A connecting rod needs something smooth to turn on at the crank of our small engine. The rod is stainless sheet 1.21 mm thick with a reamed 2.5 mm eye. The crank pin is an M1.6 screw with a 3 mm head and a fillet under it up to 2 mm across; it screws into the wheel's face and must tighten fully without pinching the rod.

Take the wheel's face as datum: the rod's mid-plane runs 1.05 mm from it, and the screw head seats at 1.8 mm. The rod must not rub on the wheel.

The load is 3.4 N, reversing each turn at 1,000 rpm, with a drop of light oil. There are two cranks in each engine, so 6,000 a year.

The screw should clamp this piece hard to the wheel while the rod turns freely round it. A brass bush does that: brass runs well against stainless with a little oil, and C360 is quickly turned and drilled in one chucking.

It is 1.8 mm long. A flange 4 mm across and 0.3 thick keeps the rod off the wheel. The remaining 1.5 mm carries the 1.21 mm rod with about 0.15 mm free on each side. The outside is 2.47 mm, which gives 0.03 mm running clearance in the eye. The pressure is 3.4/(2.47 × 1.21) = 1.1 MPa, which is low.

The bore is 1.7 mm, with a 90° countersink to 2 mm at the outer end, so that the head seats on the bush's end face and not on its own fillet.

The part in CadQuery (millimetres):

```python
"""Crank bush. The crank pin clamps it to the wheel, and the rod's big end runs on it with a drop of light oil."""

import cadquery as cq

RUN_FIT = 0.03
BUSH_D, BUSH_L, BUSH_FLANGE_D, BUSH_FLANGE_T = 2.5, 1.8, 4, 0.3
BUSH_BORE, BUSH_SINK = 1.7, 2  # countersunk for the fillet under the crank pin's head

bush = (
    cq.Workplane("XY")
    .circle(BUSH_FLANGE_D / 2)
    .extrude(BUSH_FLANGE_T)
    .faces(">Z")
    .workplane()
    .circle((BUSH_D - RUN_FIT) / 2)
    .extrude(BUSH_L - BUSH_FLANGE_T)
    .faces(">Z")
    .workplane()
    .cskHole(BUSH_BORE, BUSH_SINK, 90)
)

result = bush
```
